Needed: the block that turns about a kingpin and carries a front wheel of a ride-on vehicle. Two per vehicle, 120 a year.

Taking the kingpin axis and wheel-centre height as datum:
- The 20 mm kingpin is fixed in two lugs, 101.6 mm apart and centred on wheel height.
- Two flanged bushes run on it: 23 mm outside, 20 mm long under a flange 30 mm across and 1.5 mm thick.
- A 19 mm plate that carries the hub is welded to the block's outboard side. Its screws have 16 mm heads, 40 mm fore and aft of the axis, beside the block.
- The axle's end is a flat face 45 mm inboard of the axis. The block turns up to 24.3° each way.
- The wheel stands 95 mm outboard and carries 4.6 kN, three times that in a shock.
- About 1 mm of play along the pin is wanted.

The wheel's offset makes a moment of 4.6 kN × 95 mm = 437 N·m, which the two bushes take as a couple. They should stand as far apart as the lugs allow. The block is therefore 97.6 mm high: with two 1.5 mm flanges it leaves 1 mm of play in the gap.

The bush centres are then 77.6 mm apart and carry 5.6 kN each, or 14 N/mm² on 20 × 20 mm. A shock makes that 42.

Square S355 bar, 57.15 mm across, gives a flat side to weld the hub plate to. The screw heads beside it keep 3 mm of room, and at full lock its corner passes the axle's end by 7 mm.

The lugs stand 2 mm above and below the block, so the hub plate's weld must run up its two sides. On square edges, the 6 mm fillet that a 19 mm plate wants would reach almost 3 mm under the screw heads. The block's two upright outboard edges are therefore bevelled 8 mm at 45°, and the weld is laid in the bevels, flush with the sides. With 5 mm of throat, the two welds take a shock's 13.8 kN × 66 mm = 911 N·m at 57 N/mm².

The bar is sawn to length, and the bevels are milled. One 23 mm bore runs right through and is reamed after welding, so both bushes lie in line.

CAD program (CadQuery, mm):

```python
"""Knuckle."""

import cadquery as cq

AXLE_HEIGHT = 101.6
KNUCKLE = 57.15
BEVEL = 8  # takes the hub plate's weld, flush with the sides
BUSH = 23
BUSH_FLANGE = 1.5
KNUCKLE_HEIGHT = AXLE_HEIGHT - 2 * BUSH_FLANGE - 1

result = (
    cq.Workplane("XY")
    .box(KNUCKLE, KNUCKLE, KNUCKLE_HEIGHT)
    .edges("|Z and >Y")  # the upright outboard edges
    .chamfer(BEVEL)
    .faces(">Z")
    .workplane(origin=(0, 0, 0))
    .hole(BUSH)
)
```
